A slide-in server power supply needs a tray that carries everything else and earths it. Positions are x back from the service face, y from the latch side, z from the underside (mm).

- Outside 86 wide, 39 high, 200 long; nothing may stand out below or sideways.
- Fan: x 1.2–29.2, y 42–82, z 0–40.
- Circuit board: underside at z 5, M3 points at (37, 8), (37, 79), (82, 6.5), (116, 78), (193, 7), (193, 79). It leaves through the inner end.
- End panel, M3 threads: floor (7, 10), (7, 34); far wall x 7, z 19. It brings in a 150 N pull.
- Lid inside the walls, M3 threads: latch wall (x 195.5, z 19), (25, 31.5); far wall (195.5, 19), (125, 34), (55, 34).
- Latch: 3.2 rivets, set in 3.4 holes, at x 54 and 69, z 19; barbs pass at x 7–15, z 11–13 and 25–27.
- M4 earth stud at (21, 33), its head 0.6 thick.
- 200,000 a year.

The tray must be stiff, conductive and cheap, so it is a U of 0.8 mm pre-galvanised DX51D from a progressive die. Inside bends are 0.8 mm. The inner end stays open for the board.

A 40 mm fan cannot stand on a floor in a 39 mm case. The floor is cut away around it with 0.5 mm to spare at the sides.

Every screw and rivet hole in the walls and floor is countersunk to 4.6 mm, so heads end flush. Even if one of the three panel screws took the whole 150 N pull, the bearing stress would be only 150 / (4 × 0.6) = 63 MPa: the shank is clear of its 3.4 mm hole, and the head's cone, 4 mm across on average, bears on the 0.6 mm deep countersink. Six 4.2 mm holes take clinched standoffs.

The earth stud sits on an emboss raised 0.8 mm, which hides its 0.6 mm head. The barb slots leave 0.7 mm at each end. Ahead of x = 143 the far wall is 1.6 mm lower.

CAD program (FreeCAD, mm):

```python
"""Base. The service face is at x = 0 and the tray runs towards -x, so the brief's x values are negative here."""

import FreeCAD as App
import Part
from FreeCAD import Vector

LENGTH, WIDTH, HEIGHT = 200, 86, 39
T, R = 0.8, 0.8  # sheet and inside bend radius
BEND = T + R
PANEL_T = 1.2
GUIDE_X = -143  # the far wall has its full height behind this
LIP_SCREW = Vector(-25, 0, 31.5)
EAR_X = -195.5
SINK_D = 4.6
CLEAR_D = 3.4
FAN = 40
FAN_DEPTH = 28
FAN_Y = 62
FAN_GAP = 0.5
STUD_AT, STUD_SEAT, STUD_LIFT = (-21, 33), 9, 0.8  # an emboss hides the stud's head
LATCH_Z, LEAF_W, LEAF_R = 19, 12, 1.2
RIVET_X = (-69, -54)
BARB_X = (-15, -7)
STANDOFF_D = 4.2
MOUNTS = [(-37, 8), (-37, 79), (-193, 7), (-193, 79), (-82, 6.5), (-116, 78)]
DOWN = Vector(0, 0, -1)
NEAR = Vector(0, -1, 0)
FAR = Vector(0, 1, 0)

COVER_SCREWS = [(Vector(EAR_X, 0, LATCH_Z), NEAR), (LIP_SCREW, NEAR), (Vector(EAR_X, WIDTH, LATCH_Z), FAR),
                *[(Vector(x, WIDTH, HEIGHT - 5), FAR) for x in (-125, -55)]]  # those in the far wall
PANEL_SCREWS = [*[(Vector(-7, y, 0), DOWN) for y in (10, 34)], (Vector(-7, WIDTH, LATCH_Z), FAR)]
RIVETS = [(Vector(x, 0, LATCH_Z), NEAR) for x in RIVET_X]


def edges_along(shape, way):
    return [e for e in shape.Edges
            if (e.Vertexes[1].Point - e.Vertexes[0].Point).cross(way).Length < 1e-6]


def round_bottom(box, radius):
    edges = [e for e in edges_along(box, Vector(1, 0, 0)) if e.CenterOfMass.z < HEIGHT / 2]
    return box.makeFillet(radius, edges)


# the bent sheet: floor and two walls
inside = round_bottom(Part.makeBox(LENGTH, WIDTH - 2 * T, HEIGHT, Vector(-LENGTH, T, T)), R)
base = round_bottom(Part.makeBox(LENGTH, WIDTH, HEIGHT, Vector(-LENGTH, 0, 0)), BEND).cut(inside)

# the fan stands in the floor
fan_x = PANEL_T + FAN_DEPTH + FAN_GAP
fan_w = FAN + 2 * FAN_GAP
fan = Part.makeBox(2 * fan_x, fan_w, T, Vector(-fan_x, FAN_Y - fan_w / 2, 0))
fan = fan.makeFillet(0.5, edges_along(fan, DOWN))
base = base.cut(fan)
base = base.cut(Part.makeBox(-2 * GUIDE_X, 2 * T, 2 * BEND, Vector(GUIDE_X, WIDTH - T, HEIGHT - BEND)))

# slots for the barbs
slot_l = BARB_X[1] - BARB_X[0] + 1.4
slot_h = LEAF_R + T + 0.8
for side in (-1, 1):
    z = LATCH_Z + side * (LEAF_W + LEAF_R + T) / 2
    slot = Part.makeBox(slot_l, T, slot_h, Vector(sum(BARB_X) / 2 - slot_l / 2, 0, z - slot_h / 2))
    base = base.cut(slot.makeFillet(0.5, edges_along(slot, FAR)))

for point, way in COVER_SCREWS + PANEL_SCREWS + RIVETS:
    base = base.cut(Part.makeCylinder(CLEAR_D / 2, T, point, way * -1))
    base = base.cut(Part.makeCone(SINK_D / 2, 0, SINK_D / 2, point, way * -1))
for x, y in MOUNTS:
    base = base.cut(Part.makeCylinder(STANDOFF_D / 2, T, Vector(x, y, 0)))

emboss = Part.makeCone(STUD_SEAT / 2 + STUD_LIFT, STUD_SEAT / 2, STUD_LIFT, Vector(*STUD_AT, 0))
base = base.fuse(emboss.translated(Vector(0, 0, T))).cut(emboss)
base = base.cut(Part.makeCylinder(2, T + STUD_LIFT, Vector(*STUD_AT, 0)))

result = base.removeSplitter()
Part.show(result)
```
